A robot's tool hose and cable leave an air unit on the elbow and need a clamp before they swing free along the forearm. Two M6 threads, 56 mm apart in a level line on a flat pad, hold the air unit; the bracket goes between pad and unit, under the same screws. From the middle of that line, the clamp's M6 screw belongs 150 mm forward and 56 mm up, in the same plane, clear of the unit's edge at 60 mm. The moving hose tugs with up to 50 N in any direction. Expect rain and road dirt, and 400 brackets a year.

Everything lies in one plane, so a flat plate does the job: 5 mm S235, cut by laser and painted against the weather, with no bend. The outline is drawn tight round three circles, 18 mm in radius at the unit's screws and 14 mm at the clamp, which leaves a straight-sided arm.

The worst tug is square to the plate. At the front screw, 134 mm from the clamp, it gives 50 × 134 = 6.7 N m on a section at least 36 mm wide, less the 6.6 mm hole: 55 MPa, well inside mild steel. Five millimetres also gives the clamp's M6 thread five turns, so no nut is needed behind the plate. The two clearance holes let the air unit's own screws hold the bracket.

The model, in build123d:

```python
"""Loom bracket. The origin lies on the pad, midway between the air unit's screws; x points forward and y down."""

import math
from collections import namedtuple
from build123d import *

X, Y, Z = Vector(1, 0, 0), Vector(0, 1, 0), Vector(0, 0, 1)
PITCH = {3: 0.5, 4: 0.7, 5: 0.8, 6: 1, 8: 1.25, 10: 1.5, 12: 1.75, 16: 2, 20: 2.5}
Holes = namedtuple("Holes", "face points d depth kind through pitch", defaults=("drill", False, None))  # kind: drill, tap, ream or flat
Key = namedtuple("Key", "width height length shaft_depth hub_depth")
Reducer = namedtuple("Reducer", "carrier body flange length body_z flange_z circle count screw out_circle out_count out_screw bore")
Motor = namedtuple("Motor", "square pilot circle screw flange length cap shaft shaft_length key mouth plug")


def facing(origin, normal, across=None):
    """A face at origin that looks along normal."""
    return Plane(origin, x_dir=across or (Y if abs(normal.X) > 0.9 else X), z_dir=normal)


def polar(radius, angle):
    return radius * math.cos(math.radians(angle)), radius * math.sin(math.radians(angle))


def ring(diameter, count, start=0.0):
    return [polar(diameter / 2, start + 360 * k / count) for k in range(count)]


def grid(xs, ys):
    return [(x, y) for x in xs for y in ys]


ELBOW_RISE = 210
STOCK = 3
REAM_STOCK = 0.3
ZERO_PIN, ZERO_GAUGE = 8, 6  # diameters of the pins that set the robot's joints at zero
J3_REDUCER = Reducer(179, 202, 238, 104, (10, 84), (45, 70), 220, 16, 10, 140, 9, 12, 56)
J4_REDUCER = Reducer(150, 182, 222, 68, (6, 64), (16, 32), 208, 8, 8, 125, 9, 10, 66)
KEY_10 = Key(10, 8, 32, 5, 3.3)
MAIN_PLUG = (40, 46, 90, 1.5)
POWER_PLUG = (23, 28, 58, 1)
J1_MOTOR = Motor(180, 114.3, 200, 12, 18, 190, 32, 32, 58, KEY_10, 1, MAIN_PLUG)
J3_MOTOR = J1_MOTOR._replace(length=185, mouth=-1, plug=POWER_PLUG)


def flange_taps(face, r, depth, start=0):
    return Holes(face, ring(r.circle, r.count, start), r.screw, depth, "tap")


def gauge_hole(origin, normal, depth=8):
    return Holes(Plane(origin, z_dir=normal), [(0, 0)], ZERO_GAUGE, depth, "ream")


def motor_taps(face, m, depth, through=False):
    return Holes(face, ring(m.circle, 4, 45), m.screw, depth, "tap", through)


def grease_port(face, points, wall):
    return Holes(face, points, 10, wall, "tap", True, 1)  # DIN 906 M10x1, which seals in the thread


J3_DOG_R = 152
EAR = (36, 30)
J3_FACE_Y = -170
J3_MOTOR_Y = 44
J3_SEAT, J3_PAD = facing((0, J3_FACE_Y + J3_REDUCER.flange_z[1], 0), -Y), facing((0, J3_MOTOR_Y, 0), Y)
CASE_BACK = 45
CASE_FRONT = 148
J4_SEAT_X = 182
J4_BOSS_R, J4_CASE_TURN = 115, 180 / J4_REDUCER.count
CASE_REAR, J4_SEAT = facing((CASE_BACK, 0, ELBOW_RISE), -X, -Y), facing((J4_SEAT_X, 0, ELBOW_RISE), X)
PLATE_SCREWS = [(s * u, v) for s in (-1, 1) for u, v in ((114.5, 128), (30, 169.5), (94, 0), (66, -63), (22, -66))]
PLATE_DOWELS = grid((-107, 107), (44,))
VALVE_PAD, POST_PAD, FAN_PAD = facing((97, 132, 314), Y), facing((97, 112, 205), Y), facing((172, 21, 44), X)
OIL_DRAIN = facing((110, 72, 124), Y)
BRACKET_ANGLE, BRACKET_T = 27, 5
BRACKET_SCREWS = [polar(r, BRACKET_ANGLE) for r in (138, 168)]
ELBOW_HOLES = dict(
    j3=flange_taps(J3_SEAT, J3_REDUCER, 23), j3_motor=motor_taps(J3_PAD, J3_MOTOR, 20), j4=flange_taps(J4_SEAT, J4_REDUCER, 21, J4_CASE_TURN),
    plate=Holes(CASE_REAR, PLATE_SCREWS, 6, 14, "tap"), dowels=Holes(CASE_REAR, PLATE_DOWELS, 6, 10, "ream"),
    j3_zero=Holes(J3_SEAT, [(0, -J3_DOG_R)], ZERO_PIN, EAR[1] - STOCK, "ream", True), j4_zero=gauge_hole((J4_SEAT_X - 14, -J4_BOSS_R, ELBOW_RISE), -Y),
    bracket=Holes(J3_SEAT, BRACKET_SCREWS, 8, 17, "tap"),
    valve=Holes(VALVE_PAD, grid((-28, 28), (0,)), 6, 11, "tap"), post=Holes(POST_PAD, [(0, 0)], 6, 14, "tap"), fan=Holes(FAN_PAD, [(0, 0)], 6, 16, "tap"),
    j3_grease=grease_port(J3_PAD, [(-101, 0), (0, 101)], 36),
    gear_grease=grease_port(facing((CASE_FRONT, 0, ELBOW_RISE), X), grid((-54, 54), (125,)), 13),
    drain=Holes(OIL_DRAIN, [(0, 0)], 10, 10, "tap", False, 1), drain_way=Holes(OIL_DRAIN, [(0, 0)], 8, 60, through=True),
)
LOOM_CLIP = (150, -56)


def drill_size(holes):
    """The stock drill that goes before a tap or a reamer."""
    if holes.kind not in ("tap", "ream"):
        return holes.d
    core = holes.d - (REAM_STOCK if holes.kind == "ream" else holes.pitch or PITCH[holes.d])
    return round(core, 1) if core < 13 else round(core * 2) / 2


def drilled_depth(holes):
    """How far the drill's full diameter goes: past the thread or the reamed length."""
    return holes.depth + {"tap": 2.5 * (holes.pitch or PITCH.get(holes.d, 0)), "ream": 1.5}.get(holes.kind, 0) * (not holes.through)


def drill(*patterns):
    """Holes; a blind one ends in its drill's point."""
    cutters = []
    for h in patterns:
        r, deep = h.d / 2, drilled_depth(h)
        core, full = drill_size(h) / 2, deep if h.kind == "ream" else h.depth
        if h.through or h.kind == "flat":
            end = [(r, -h.depth - h.through), (0, -h.depth - h.through)]
        else:
            end = list(dict.fromkeys([(r, -full), (core, -full), (core, -deep), (0, -deep - 0.6 * core)]))
        cutter = Solid.revolve(Face(Wire.make_polygon([(u, 0, v) for u, v in [(0, 1), (r, 1), *end]])), 360, Axis.Z)
        cutters += [cutter.moved(h.face.location * Pos(*p)) for p in h.points]
    add(cutters, mode=Mode.SUBTRACT)


def hull(face, circles):
    """The outline round circles ((x, y), radius), which are given anticlockwise."""
    tangents = []
    for (p, r), (q, s) in zip(circles, circles[1:] + circles[:1]):
        tangents.append(math.degrees(math.atan2(q[1] - p[1], q[0] - p[0]) - math.acos((r - s) / math.dist(p, q))))
    arcs = [[Vector(*p) + Vector(*polar(r, a + (b - a) % 360 * t)) for t in (0, 0.5, 1)] for (p, r), a, b in zip(circles, tangents[-1:] + tangents, tangents)]
    edges = [e for arc, after in zip(arcs, arcs[1:] + arcs[:1]) for e in (Edge.make_three_point_arc(*arc), Edge.make_line(arc[2], after[0]))]
    return face * Face(Wire(edges))


LOOM_TAP = Holes(Plane.XY.offset(BRACKET_T), [LOOM_CLIP], 6, BRACKET_T, "tap", True)

with BuildPart() as bracket:
    rear, front = ELBOW_HOLES["valve"].points
    extrude(hull(Plane.XY, [(rear, 18), (LOOM_CLIP, 14), (front, 18)]), amount=BRACKET_T, dir=Z)
    drill(Holes(LOOM_TAP.face, [rear, front], 6.6, BRACKET_T, through=True), LOOM_TAP)

result = bracket.part
```
